A small hatch covers the hand-charging socket in the side wall of a driverless truck. Please design the piece inside the wall that carries the hatch's magnetic catch.

Datum: the front lower corner of the wall opening, on the wall's inner face. The wall is 8 mm thick. It has four 5.5 mm holes, 11 mm below the opening's edge and 1, 51, 101 and 151 mm behind the corner. The catch is a pot magnet, 20 mm across and 6 mm high, with an M3 stud 5 mm long. Its axis lies 36 mm behind the corner and 15 mm above the edge. The closed hatch's inner face is 6 mm outside the wall's inner face.

The magnet holds with 30 N. An electronics plate leaves 14 mm of depth behind the wall. Dry indoor use, opened by hand. We need 400 a year.

The magnet is as high as the gap to the hatch, so its seat must lie flush with the wall's inner face. A flat plate against the wall does that without a bend.

I laser cut it from 3 mm DC01 and powder coat it. Four M5 threads take screws from outside, so nobody has to hold nuts behind the wall. The M3 thread takes the magnet's stud, which ends 2 mm behind the plate, well inside the 14 mm of depth.

The strip is 166 mm long and stands 11 mm above the opening's edge as a sill. Only at the magnet does a 28 mm wide tab rise, to 27 mm, so the rest of the opening stays free for the plug. Pulling the hatch off bends the tab by 30 N × 15 mm = 450 Nmm. Even if only the tab's 28 x 3 mm carried that, it would see 11 MPa. The front end is cut at a slant.

The part in OpenSCAD (millimetres):

```openscad
// Hatch strip. x runs back from the truck's nose, y up from the floor and z outward:
// the opening's front lower corner lies at (152, 909), the wall's inner face at z = 3.

$fn = 96;

HATCH_SCREWS = [for (y = [153, 203, 253, 303]) [y, 898]];
HATCH_STRIP = [891, 920];
HATCH_MAGNET = [188, 924];
TRAY_T = 3;
eps = 0.01;

front = HATCH_SCREWS[0][0] - 8;
back = HATCH_SCREWS[len(HATCH_SCREWS) - 1][0] + 8;
bottom = HATCH_STRIP[0];
top = HATCH_STRIP[1];
y = HATCH_MAGNET[0];
z = HATCH_MAGNET[1];

module holes(d, centres) {
    for (c = centres)
        translate([c[0], c[1], -eps])
            cylinder(d = d, h = TRAY_T + 2 * eps);
}

module strip() {
    offset(r = 3) offset(delta = -3)
        polygon([[front, bottom], [back, bottom], [back, top], [front + 6, top]]);
}

// Magnet tab, rooted in the strip
module tab() {
    hull() {
        for (side = [-1, 1])
            translate([y + side * 6, z + 4])
                circle(r = 8);
        translate([y - 14, top - 5])
            square([28, 5]);
    }
}

// the sill inside the wall, which carries the catch
module hatch_strip() {
    difference() {
        linear_extrude(height = TRAY_T)
            // Round the inner corners between strip and tab
            offset(r = -3) offset(delta = 3)
                union() {
                    strip();
                    tab();
                }
        holes(5, HATCH_SCREWS);
        holes(3, [HATCH_MAGNET]);
    }
}

hatch_strip();
```
